The rod of an electric lift actuator is pinned to the arm of a beach tractor, out in the spray. Design the pin.

It passes through two painted steel lugs, each 6 mm thick and 28 mm apart, with the rod's 27 mm wide eye between them. All holes are 12.2 mm. In normal work the pin carries 2.3 kN; the actuator can reach 5 kN if something jams. The rod turns some 28 degrees about it in each slow lift. The pin has to come out at the roadside with simple pliers, from one side, even after years in salt air. 40 a year.

Salt and the need to pull it out later decide the material: 316 stainless, turned from bar and left uncoated, so there is no plating to wear off as the rod turns.

The shank is 11.95 mm, a free fit in the 12.2 mm holes. Bending governs, not shear. At 5 kN, with the lugs' centres 34 mm apart and the load spread over the eye, the moment is about 26 N m. That makes roughly 153 MPa, still below the yield of 316. In normal work it is about 70 MPa.

A 17 mm head, 4 mm thick, stops the pin on one side. On the other a standard 12 mm circlip sits in a groove of 11.5 mm diameter. It must be the stainless version: the usual spring steel one would rust in the spray, and then break or refuse to come off. From head to groove there are 40.4 mm for 40 mm of lugs and gap, so the clip goes on without force. A 2.5 mm end beyond the groove backs the clip, and its chamfer leads the pin in.

The part in build123d (millimetres):

```python
"""Actuator pin."""

from build123d import *

LEAD_IN = 0.8
LUG_T, FORK_GAP = 6, 28
CLIP_12 = (11.5, 1, 1.1)
PIN_D = 11.95
PIN_GRIP = FORK_GAP + 2 * LUG_T + 0.4


def half_section(points):
    """Half the section of a turned piece, through corners (diameter, z), or (diameter, z, chamfer)."""
    with BuildSketch() as sketch:
        Polygon(*[(p[0] / 2, p[1]) for p in points], align=None)
        for d, z, size in (p for p in points if len(p) == 3):
            chamfer(sketch.vertices().sort_by_distance((d / 2, z, 0))[0], size)
    return Plane.XZ * sketch.face()


def groove(d, floor, start, width):
    """The corners of a square groove in a shaft, for half_section."""
    return [(d, start), (floor, start), (floor, start + width), (d, start + width)]


end = PIN_GRIP + CLIP_12[2] + 2.5
with BuildPart() as pin:
    revolve(half_section([(0, -1), (6, -4), (17, -4, 1), (17, 0), (PIN_D, 0), *groove(PIN_D, CLIP_12[0], PIN_GRIP, CLIP_12[2]), (PIN_D, end, LEAD_IN), (0, end)]))

result = pin.part
```
